- Axle and retainer for one slowly turning plastic gear on the front of a wall clock; it is in plain view.
- Six per clock, 120,000 a year.
- Datum: top of a moulded ABS post, 8 mm across, with a 4 mm hole right through. The hole is 5.1 mm deep, and nothing may stick out at its back.
- Gear: bore 6 mm, hub 6 mm long and 10 mm across, weight up to 10 g. It must turn freely at about 3 to 5 rpm with a little end float.
- Another gear sweeps 10.6 mm above the datum over one of the pins.
- The gear never has to come off again. Dry rooms.

At 120,000 a year a headed pin costs far less than a turned one, so I upset it from cold-heading steel wire and plate it with brass for looks.

The neck is 5.8 mm, which gives 0.2 mm of play in the gear. It is 6.4 mm long for a 6 mm hub, so the float is 0.4 mm however hard the pin is pressed: its shoulder stops on the post.

The shank carries a rolled knurl that rises to 4.3 mm and bites into the 4 mm hole. It is 5 mm long and ends 0.1 mm short of the back. A small taper at the tip starts it straight.

The head is 12 mm across, wider than the hub and about twice the neck, which heading can manage in two blows. It is domed, with a small pit in the middle. The top stands 8.9 mm above the post, 1.7 mm below the passing gear.

The part in OpenSCAD (millimetres):

```openscad
// Gear pin. Shoulder pin with a domed head and a pit in its middle; z = 0 at the shoulder.

$fn = 96;

HUB_L = 6;
FLOAT = 0.4;
PIN_D = 5.8;
HEAD_D = 12;
HEAD_H = 2.5;
PIT_D = 3;
PIT_DEPTH = 0.8;
SHANK_D = 4.04;  // the rolled knurl rises to 4.3 and bites into the post; drawn at its mean diameter
SHANK_L = 5;

neck = HUB_L + FLOAT;
top = neck + HEAD_H;

// the dome leaves the rim of the pit level and falls to the edge of the head
run = (HEAD_D - PIT_D) / 2;
drop = HEAD_H - 1;
dome_r = (run^2 + drop^2) / (2 * drop);
half = atan2(drop, run);
dome_steps = 24;

rotate_extrude()
    polygon(concat(
        [
            [PIT_D / 2, top], [0, top - PIT_DEPTH], [0, -SHANK_L], [SHANK_D / 2 - 0.3, -SHANK_L],
            [SHANK_D / 2, 0.6 - SHANK_L], [SHANK_D / 2, 0], [PIN_D / 2, 0], [PIN_D / 2, neck],
            [HEAD_D / 2, neck], [HEAD_D / 2, neck + 1],
        ],
        [
            for (i = [1 : dome_steps - 1])
                let (a = 2 * half * (1 - i / dome_steps))
                [PIT_D / 2 + dome_r * sin(a), top - dome_r * (1 - cos(a))]
        ]
    ));
```
